We need a lid for the hole in the middle of a drone motor's mounting face, to keep water and grit off the lower bearing. Measure from that face, z = 0, going into the motor. The hole starts as a recess 24.6 mm across and 0.9 deep, then continues at 23.98 mm to the bearing's face at z = 3. A screw head 15 mm across spins inside and comes down to z = 1.2; nothing may touch it or the bearing. In flight the arm's flat plate lies across z = 0 and traps the lid, so it carries no load of its own. A mechanic must be able to take it out without marking the motor. 1,500 a year, outdoors.

The arm's plate does the holding, so the cover only has to seal and come out again. I turn it from 6061-T6 bar, anodised, and stick it in with non-setting sealant. Its face is plain and unbroken, so a suction cup can lift it.

The 24.5 mm flange is 0.8 thick in a 0.9 recess and lies 0.1 below the mounting face, where it cannot hold the arm off its seat. A 23.9 mm plug leaves 0.08 on the diameter for sealant and ends at z = 2.8, 0.2 short of the bearing. Boring the plug to 22 mm clears the turning screw by 3.5 mm all round. The floor at z = 0.9 leaves 0.3 under the screw head.

CAD program (FreeCAD, mm):

```python
"""Centre cover."""

import FreeCAD as App
import Part
from FreeCAD import Vector

BOND = 0.08  # play on the diameter of a bonded seat
LEAD_IN = 0.3
BEARING_D = 24
LOWER_BEARING_Z = 3
HOUSING_D = BEARING_D - 0.02
RECESS_DEPTH = 0.9
COVER_D = 24.5
COVER_T, COVER_PLUG_D, COVER_BORE, COVER_TOP = 0.8, HOUSING_D - BOND, 22, LOWER_BEARING_Z - 0.2


def half_section(*corners):
    """The section of a turned piece, from its (diameter, height) corners."""
    points = [Vector(d / 2, 0, z) for d, z in corners]
    return Part.Face(Part.makePolygon(points + points[:1]))


face_z, plug_d, c = RECESS_DEPTH - COVER_T, COVER_PLUG_D, LEAD_IN
section = half_section(
    (0, face_z), (COVER_D - 2 * c, face_z), (COVER_D, face_z + c), (COVER_D, RECESS_DEPTH),
    (plug_d, RECESS_DEPTH), (plug_d, COVER_TOP - c), (plug_d - c, COVER_TOP), (0, COVER_TOP))
cover = section.revolve(Vector(0, 0, 0), Vector(0, 0, 1), 360)
cover = cover.cut(Part.makeCylinder(COVER_BORE / 2, COVER_TOP - RECESS_DEPTH, Vector(0, 0, RECESS_DEPTH)))

result = cover
Part.show(result)
```
